A small round circuit board reads the angle of a prosthetic knee from a magnet in the axle's end, and this cap protects it and the needle bearing behind it from rain, dust and knocks. It stands on the flat face of a 30 mm boss: from that face the board, 26 mm across, lies between 4.5 and 5.5 mm, two M2 screws pass 10.5 mm either side of the axle's centre, and a plug with a four-wire lead leaves the board's lower edge. The leg's outer cover leaves about 8 mm above the face, nothing loads the cap but its screws, and 1,500 are required each year.

The cap closes over the board's top at 5.5 mm, so the screws clamp cap, board and spacers in one stack. With a 1.2 mm wall it stands 6.7 mm high, inside the 8 mm available. The screws' usual pan heads would not be: they add 1.6 mm and reach 8.3 mm, 0.3 mm too far, so they would press on the cover. I therefore fit M2 screws with thin heads, at most 0.8 mm high, which end at 7.5 mm and leave 0.5 mm free. The model below has the holes for the screws, but no screws.

I mould it in PC-ABS, which is tough and does not disturb the magnet's field. The outside is 29.6 mm across at the face and 29 mm at the top, which keeps it on the boss and gives the mould its draft. The outer edge is rounded by 1.2 mm.

The plug needs a way out. An 8 mm wide notch, 5 mm high, opens the lower side, with sloped flanks so that it draws in the same direction as the cap and needs no slide. The rim, the notch and the undersides of the screw heads are bedded in silicone at assembly, which does the sealing; a groove for a gasket would not fit in a 1.2 mm wall.

The part in CadQuery (millimetres):

```python
"""Sensor cap. Z counts outward from the boss's face, on the axle's centre line; X points down the leg and Y forward."""

import cadquery as cq

CAP_SCREW_Y, CAP_WALL, CAP_DEPTH, CAP_D = 10.5, 1.2, 5.5, 29


def cone(bottom_radius, top_radius, height):
    """A cone standing on the XY plane."""
    return (
        cq.Workplane("XZ")
        .polyline([(0, 0), (bottom_radius, 0), (top_radius, height), (0, height)])
        .close()
        .revolve(360, (0, 0, 0), (0, 1, 0))
    )


def cap_outside():
    """The bearing cap as a solid."""
    return (
        cone(CAP_D / 2 + 0.3, CAP_D / 2, CAP_DEPTH + CAP_WALL)
        .faces(">Z")
        .edges()
        .fillet(CAP_WALL)
    )


def cap_room(notched):
    """The room in a bearing's cap, its screw holes and, if notched, the notch in its lower side for the sensor's plug."""
    room = cone(CAP_D / 2 - CAP_WALL + 0.3, CAP_D / 2 - CAP_WALL, CAP_DEPTH)
    screws = (
        cq.Workplane("XY")
        .pushPoints([(0, CAP_SCREW_Y), (0, -CAP_SCREW_Y)])
        .circle(1.2)
        .extrude(CAP_DEPTH + CAP_WALL)
    )
    room = room.union(screws)
    if notched:
        notch = (
            cq.Workplane("XY")
            .center(CAP_D / 2, 0)
            .rect(8, 8)
            .extrude(CAP_DEPTH - 0.5, taper=3)
        )
        room = room.union(notch)
    return room


notched = True

# Bedded in silicone, which also fills the notch round the plug
# Its M2 screws have thin heads, at most 0.8 high, to clear the leg's cover
result = cap_outside().cut(cap_room(notched))
```
